A small brushless motor drives the gear train of a valve actuator, and needs its pinion. Depths are measured down from the motor's mounting face.

- Shaft: 2.5 mm, knurled, ending 6 mm down. The motor's pilot ends at 1.8 mm.
- Mate: an acetal wheel with 60 teeth, module 0.5, 20°, shift -0.4, at 18 mm centres, from 2.7 to 5.4 mm down. Ratio 5 : 1.
- The pinion is fitted to the motor first, and must then pass through a 9.1 mm hole in the frame.
- It turns at 1,600 rpm with up to 6 mN m, both ways, and must not slip or need glue.
- Range: -20 to +50 °C, greased for life.
- Needed: 20,000 a year.

A ratio of 5 : 1 at 18 mm centres gives twelve teeth of module 0.5. They are shifted by +0.4, which matches the wheel and strengthens the roots. The tips measure 7.4 mm and pass the 9.1 mm hole.

The tooth force is 6 / 3 = 2 N, so plastic will do. PA6 is chosen because the wheel is acetal, and two unlike plastics wear each other less than a pair of the same.

The pinion is 3.8 mm long. It ends flush with the shaft and covers the wheel's face with 0.5 and 0.6 mm to spare at its ends, while staying 0.4 mm from the motor's pilot.

Its bore is moulded small and reamed to 2.47 mm, so it presses on the knurl and needs no glue. About 1.2 mm of wall is left under the tooth roots. A 0.3 mm chamfer on the motor side starts it on the shaft.

The model, in build123d:

```python
"""Motor pinion. z = 0 is its free end, 6 mm down from the motor's mounting face; +z runs up toward the motor."""

import math
from collections import namedtuple
from build123d import *

RIB_DRAFT = 0.6
LEAD_IN = 0.5
DEDENDUM, MOULDED_DEDENDUM = 1.25, 1.45  # in modules; the plastic stages have deeper roots, since their wheels grow when warm
Stage = namedtuple("Stage", "module wheel backlash dedendum", defaults=[DEDENDUM])
STAGES = [Stage(0.5, 60, 0.1, MOULDED_DEDENDUM), Stage(0.5, 60, 0.1, MOULDED_DEDENDUM), Stage(0.6, 50, 0.12), Stage(0.8, 50, 0.14), Stage(1, 50, 0.12), Stage(1.25, 64, 0.12)]
PINION_TEETH, SHIFT, PRESSURE_ANGLE = 12, 0.4, 20  # the wheels are shifted back as far
PINION_SHARE = 0.3  # of the backlash
MOTOR_SHAFT_D = 2.5
PINION_LENGTH = 3.8
PINION_BORE = MOTOR_SHAFT_D - 0.03


def tan(degrees):
    return math.tan(math.radians(degrees))


def polar(radius, angle, centre=(0, 0)):
    return (centre[0] + radius * math.cos(math.radians(angle)), centre[1] + radius * math.sin(math.radians(angle)))


def pegs(places, d, start, end, angle=RIB_DRAFT, mode=Mode.ADD):
    """Round bosses or cored holes along z: d across at start, narrower toward end."""
    length = abs(end - start)
    add([Solid.make_cone(d / 2, d / 2 - length * tan(angle), length, Plane((*at, start), z_dir=(0, 0, end - start))) for at in places], mode=mode)


def holes(places, d, start, end, angle=RIB_DRAFT):
    pegs(places, d, start, end, angle, Mode.SUBTRACT)


def mouths(places, d, z, way=-1, size=LEAD_IN):
    """Lead-in chamfers on holes that run from z the given way."""
    holes(places, d + 2 * size, z, z + way * (size + 0.2), 45)


def toothed(stage, pinion=False, count=None):
    """Involute outline with round roots and a tooth on +x; with count, a sector of so many teeth."""
    m, teeth, shift = stage.module, PINION_TEETH if pinion else stage.wheel, SHIFT if pinion else -SHIFT
    alpha, pitch = math.radians(PRESSURE_ANGLE), 360 / teeth
    base, tip, root = m * teeth / 2 * math.cos(alpha), m * (teeth / 2 + 1 + shift), m * (teeth / 2 - stage.dedendum + shift)
    involute = lambda angle: math.tan(angle) - angle
    thickness = m * (math.pi / 2 + 2 * shift * math.tan(alpha)) - stage.backlash * (PINION_SHARE if pinion else 1 - PINION_SHARE)
    half = lambda r: math.degrees(thickness / (m * teeth) + involute(alpha) - involute(math.acos(min(base / r, 1))))
    foot = max(base, root + 0.3 * m)
    radii = [foot + (tip - foot) * share for share in (0, 0.1, 0.35, 0.65, 1)]
    middles = [(k - (count - 1) / 2) * pitch for k in range(count)] if count else [k * pitch for k in range(teeth)]
    edges = []
    for at in middles:
        edges += [Edge.make_spline([Vector(polar(r, at + way * half(r))) for r in radii[::-way]]) for way in (-1, 1)]
        edges.append(Edge.make_three_point_arc(polar(tip, at - half(tip)), polar(tip, at), polar(tip, at + half(tip))))
        if not count or at != middles[-1]:
            edges.append(Edge.make_three_point_arc(polar(foot, at + half(foot)), polar(root, at + pitch / 2), polar(foot, at + pitch - half(foot))))
    if count:
        edges += [Edge.make_line((0, 0), polar(foot, way * (middles[-1] + half(foot)))) for way in (-1, 1)]
    outline = Face(Wire(edges))
    return outline if outline.normal_at().Z > 0 else -outline


def teeth(stage, span, pinion=False):
    extrude(Pos(0, 0, span[0]) * toothed(stage, pinion), amount=span[1] - span[0], dir=(0, 0, 1))


reamed = True

with BuildPart() as pinion:
    teeth(STAGES[0], (0, PINION_LENGTH), True)
    holes([(0, 0)], PINION_BORE - 0.2, PINION_LENGTH, 0)
    if reamed:
        Cylinder(PINION_BORE / 2, 3 * PINION_LENGTH, mode=Mode.SUBTRACT)
    mouths([(0, 0)], PINION_BORE, PINION_LENGTH, size=0.3)

result = pinion.part
```
